The last joint of a robot arm turns its tool through one pair of spur gears. This is the small gear on the motor's shaft, ten a year.

- It meshes with a 165-tooth wheel of module 0.5 and 20 degrees, 4 mm wide, with 44 mm between the axes. The wheel can be cut with whatever profile shift suits the pinion.
- Motor shaft: 2.96 mm across, with a 6 mm long end from 2.5 to 8.5 mm above the motor's face. The wheel lies between 4.5 and 8.5.
- The pocket round it is 9 mm across and closed 9 mm above the motor's face.
- Peak torque 0.12 N m, both ways, with frequent small reversals.
- Greased and shut in, but hard to reach once built.

The centre distance fixes the count: 44 = 0.5 x (165 + z) / 2 gives 11 teeth and a ratio of 15. A standard 11-tooth gear would be undercut at the root, since 20 degree teeth need a shift of at least (17 - 11) / 17 = 0.35. I take +0.4, and -0.4 on the wheel, so the axes stay 44 mm apart.

Each pinion tooth works 15 times as often as one of the wheel's, so the pinion is hobbed from 420 stainless and hardened. The tooth force is 0.12 N m / 2.75 mm = 44 N, roughly 70 MPa at the root over the wheel's 4 mm.

It is 6 mm long, the whole of the shaft's end. The bore is reamed to 3 mm and bonded: 80 N on 57 mm² is 1.4 MPa. Under the teeth 0.8 mm of wall remains, too little for a key or a set screw. The tips are 6.9 mm across and turn freely in the pocket.

CAD program (build123d, mm):

```python
"""Tool pinion."""

import math
from build123d import *

GEAR_MODULE = 0.5
GEAR_TEETH = (11, 165)
GEAR_SHIFT = 0.4
GEAR_PLAY = 0.04
TOOL_PINION_Z = (2.5, 8.5)


def disc(d, at=(0, 0), z=0):
    return Pos(*at, z) * Face(Wire.make_circle(d / 2))


def gear_outline(teeth, shift, z):
    """Spur teeth of 20 degrees, with a tooth on +x. Each flank is drawn as one arc, within 0.02 mm of the involute that the hob cuts."""
    pressure, pitch_r = math.radians(20), GEAR_MODULE * teeth / 2
    base, root, tip = pitch_r * math.cos(pressure), pitch_r + GEAR_MODULE * (shift - 1.25), pitch_r + GEAR_MODULE * (shift + 1)
    involute = lambda a: math.tan(a) - a
    thick = (math.pi / 2 + 2 * shift * math.tan(pressure) - GEAR_PLAY / GEAR_MODULE) / teeth + involute(pressure)

    def flank(k, hand, r):
        angle = 2 * math.pi * k / teeth + hand * (thick - involute(math.acos(min(base / r, 1))))
        return Vector(r * math.cos(angle), r * math.sin(angle), z)

    path, radii = [], (root, (root + tip) / 2, tip)
    for k in range(teeth):
        path += [Edge.make_three_point_arc(*(flank(k, -1, r) for r in radii)), Edge.make_line(flank(k, -1, tip), flank(k, 1, tip)),
                 Edge.make_three_point_arc(*(flank(k, 1, r) for r in radii[::-1])), Edge.make_line(flank(k, 1, root), flank(k + 1, -1, root))]
    return Face(Wire(path))


with BuildPart() as pinion:
    extrude(gear_outline(GEAR_TEETH[0], GEAR_SHIFT, TOOL_PINION_Z[0]), TOOL_PINION_Z[1] - TOOL_PINION_Z[0])
    extrude(disc(3), 10, mode=Mode.SUBTRACT)

result = pinion.part
```
